Coil springs press a cart's driving wheels onto the floor. Each stands on a moving steel shelf, round a fixed upright M8 rod. The part wanted sits on top of the spring, under the rod's locknut, and also ends the shelf's upward travel.

- Datum: the shelf's top face at rest.
- Spring: 21 mm outside, 17 inside, 96 long when free. Its top must be held at 58.
- The shelf rises 16 mm in normal use, tilting up to 5.7 degrees, and must be stopped soon after that.
- The rod passes the shelf in a slot 17 x 11 mm, and stands in its middle at rest. The slot's length points to the shelf's pivot, 162 mm away and 25 below the datum; at full rise the shelf has moved 3.3 mm that way.
- The next spring's axis is 34 mm away.
- The spring must not buckle or rub on the rod's thread.
- Load: 61 N at rest, 87 N at full rise, 320 N at the stop.
- The locknut is 13 mm across flats.

Yearly need: 800, used indoors.

One turned piece can seat the spring, guide it and act as the stop. Free-cutting steel 11SMnPb30 suits it, because the work is nearly all machining and the loads are small. It is zinc-plated.

The head is 24 mm in diameter and 4 thick. It covers the 21 mm spring and leaves 10 mm to its neighbour. Below it a 15 mm sleeve runs inside the spring with 1 mm of play all round at rest, so the coils stay off the thread. Below the sleeve's end they stand 4.5 mm from the thread, and the shelf's sideways move takes at most 3.3 mm of that. Near full rise the lowest coils lean on the smooth sleeve, which has only 1 mm of play and so must push the spring's foot 2.3 mm back across the shelf. A foot that sticks would leave its 2 mm wire under the sleeve's rim and end the rise early, so the first caps must be tried for this on a cart.

The sleeve is 41 long. From a seat at 58 it ends 17 mm above the shelf. The tilted shelf meets it first at the rim farthest from the pivot. That rim is 7 mm from the rod's axis, so 7 + 3.3 = 10.3 mm from the slot's middle, and there the shelf stands 10.3 x tan 5.7° = 1 mm higher than at its middle: 16 + 1 = 17 mm. So the stop comes just as the normal rise ends, with nothing to spare, and a sleeve slightly too long cuts into that rise. That misses the need for a stop soon after it. The sleeve must be 40 long: it then ends 18 mm above the shelf and stops it at about 18 - 1 = 17 mm.

At 15 mm the sleeve can't enter the shelf's 11 mm slot, and its rim lands 1.8 mm beyond the slot's end. The stop load of 320 N rests on a small crescent there. Mild steel, which yields at 235 MPa, carries it on 1.4 mm², and a dent 0.04 mm deep gives that much.

An 8.5 mm bore slides over the rod, and a 0.5 mm chamfer leads the sleeve into the spring.

The part in CadQuery (millimetres):

```python
"""Spring cap. Its sleeve guides the spring and ends the shelf's rise.

z = 0 is the head's underside, where the spring bears, 58 above the shelf at rest; the sleeve points down.
"""

import cadquery as cq

CAP_D, CAP_T, SLEEVE_D, SLEEVE_L, CAP_BORE = 24, 4, 15, 41, 8.5

cap = (
    cq.Workplane("XY")
    .circle(CAP_D / 2)
    .extrude(CAP_T)
    .union(cq.Workplane("XY").circle(SLEEVE_D / 2).extrude(-SLEEVE_L))
    .faces("<Z")
    .edges()
    .chamfer(0.5)
    .faces(">Z")
    .workplane(origin=(0, 0, CAP_T))
    .hole(CAP_BORE)
)

result = cap
```
